Three live motor leads, 1.1 mm thick, 48 V, and a thermistor's two leads, 0.5 mm thick, run rearward past a shaft that turns at 4,000 rpm. Nothing may let them touch it. Please design the barrier, for 1,000 motors a year.

Datum: the rear face of the winding's end ring, which stands still. The ring's bore is 21.2 mm and 1.2 mm deep. Lead terminals stand on its face, their inner edges 11.25 mm from the axis. The shaft is 16 mm; from 7.25 mm behind the datum it carries a 17.6 mm spacer, slipped on from the rear once the barrier is in place. At 10.25 mm is the front face of a 24 mm bearing. The rotor's magnets, 19.4 mm across, end 3.75 mm ahead of the datum. The winding may reach 120 °C.

A plain tube round the shaft does it, provided it insulates, stands the winding's heat and doesn't soften. Phenolic laminate does all three, and it is sold as tube, so one lathe set-up and a parting cut make the piece.

The front 1.2 mm is turned to 21.15 mm and bonded in the winding's ring, which centres it. Behind that the outside steps up to 22 mm. The step sets the depth, and the tube still passes 0.25 mm inside the terminals.

The bore is 18.6 mm. The spacer is the largest thing that turns within it, and it keeps 0.5 mm all round, both running and when it is slipped in. The wall is then 1.7 mm.

From the datum the tube reaches 9.95 mm back, 0.3 mm short of the bearing. That gap is too narrow for either lead. A gap of 1 mm would stop a 1.1 mm motor lead, but a 0.5 mm thermistor lead could slip through it and touch what turns.

The part in build123d (millimetres):

```python
"""Lead guard. Stands in the winding's ring and ends 0.3 mm short of the rear bearing, to keep the leads off the turning shaft."""

from build123d import *

LEAD_IN = ("C", 0.3)
BOND_GAP = 0.05  # on the diameter of a bonded seat
NOSE_L = 4.5
FRONT_DOME_L, FRONT_FLANGE_L = 8, 5.5
FRONT_HOUSING_L = 30.8
TIMING_SHIM_T = 0.2
RIB_L = 51
REAR_HOUSING_L = 16
AT_FRONT_FLANGE = NOSE_L + FRONT_DOME_L
AT_FRONT_HOUSING = AT_FRONT_FLANGE + FRONT_FLANGE_L
AT_RIBS = AT_FRONT_HOUSING + FRONT_HOUSING_L + TIMING_SHIM_T
AT_REAR_HOUSING = AT_RIBS + RIB_L
AT_BRACKET = AT_REAR_HOUSING + REAR_HOUSING_L
STACK_L = 40
COIL_W = 5.5
STAR_RING_BORE = 21.2
STAR_RING_L = 1.2
STATOR_SETBACK = (RIB_L - STACK_L) / 2
AT_STATOR = AT_RIBS + STATOR_SETBACK
STAR_RING_Z = STACK_L + COIL_W / 2 - 0.2
AT_WINDING_END = AT_STATOR + STAR_RING_Z + STAR_RING_L
REAR_BEARING = dict(bore=15, outer=24, width=5, ball=2.5, balls=15)  # 6802
WAVE_HIGH = 1.5
WAVE_SEAT_Z = -1  # from the bracket's front joint face
GUARD_D, GUARD_BORE, GUARD_GAP = 22, 18.6, 0.3  # the gap is too narrow for a 0.5 mm thermistor lead
AT_WAVE_SPRING = AT_BRACKET + WAVE_SEAT_Z - WAVE_HIGH
AT_REAR_BEARING = AT_WAVE_SPRING - REAR_BEARING["width"]
GUARD_L = AT_REAR_BEARING - GUARD_GAP - AT_WINDING_END


def half_section(corners):
    """Half of a turned section. A corner is (diameter, z), with ("C", size) or ("R", size) where it is chamfered or rounded."""
    with BuildSketch(Plane.XZ) as section:
        with BuildLine():
            Polyline(*[(d / 2, z) for d, z, *_ in corners], close=True)
        make_face()
        for d, z, (kind, size) in (corner for corner in corners if len(corner) == 3):
            (chamfer if kind == "C" else fillet)(section.vertices().sort_by_distance((d / 2, z, 0))[0], size)
    return section.sketch


GUARD_OUTSIDE = [(STAR_RING_BORE - BOND_GAP, -STAR_RING_L, LEAD_IN), (STAR_RING_BORE - BOND_GAP, 0), (GUARD_D, 0), (GUARD_D, GUARD_L)]
GUARD_INSIDE = [(GUARD_BORE, GUARD_L), (GUARD_BORE, -STAR_RING_L, LEAD_IN)]

with BuildPart() as guard:
    revolve(half_section(GUARD_OUTSIDE + GUARD_INSIDE), Axis.Z)

result = guard.part
```
